A cabinet door turns on two concealed hinges, 440 mm apart. Each needs a pin; that makes 4,000 a year.

- The door's half of the hinge is a steel U, 47.5 over its two eyes. Each eye is 2.5 thick with a 4.0 hole.
- Between the eyes stands the cabinet's knuckle, 40 long, with a 4.0 bore.
- The pin stays fixed in the upper eye and turns freely in the knuckle.
- It is put in from above once the door is held in place, when the holes may not quite line up.
- The door's weight rests on the knuckle's end, not on the pin. Its overhang pulls each pin sideways with up to 25 N.
- Plant-room air, some damp; opened by hand a few times a month.

Strength hardly matters here: 25 N over two sections of 11.3 mm² is about 1 MPa. What matters is that the pin goes in easily and stays in.

The shank is 3.8 mm, which leaves 0.2 mm in the 4.0 bores. The top is knurled to 4.08, which is 0.08 mm over the upper eye's hole, so it grips when driven home. The knurl ends within that eye's thickness and never enters the knuckle. The lower end tapers to 2.6 mm over the last millimetre and so finds holes that are somewhat out of line.

The pin is 51.5 long and stands 2 mm proud of the U at each end. It is turned from free-cutting bar. At more than thirteen diameters long it would bend away from the tool, so a guide bush holds the bar close to the tool. Zinc plating keeps rust out of the joint.

CAD program (CadQuery, mm):

```python
"""Hinge pin. Its knurled top is driven into the door leaf's upper eye."""

import cadquery as cq

LEAF = 2.5
LEAF_HEIGHT = 47.5
HINGE_PIN = 3.8
HINGE_KNURL = 4.08
PIN_PROUD, PIN_CHAMFER, PIN_POINT = 2, 0.4, (0.6, 1)
PIN_END = -LEAF_HEIGHT - PIN_PROUD

shank, knurl = HINGE_PIN / 2, HINGE_KNURL / 2
result = (
    cq.Workplane("XZ")
    .polyline([
        (0, PIN_PROUD),
        (knurl - PIN_CHAMFER, PIN_PROUD),
        (knurl, PIN_PROUD - PIN_CHAMFER),
        (knurl, PIN_CHAMFER - LEAF),
        (shank, -LEAF),
        (shank, PIN_END + PIN_POINT[1]),
        (shank - PIN_POINT[0], PIN_END),
        (0, PIN_END),
    ])
    .close()
    .revolve(360, (0, 0), (0, 1))
)
```
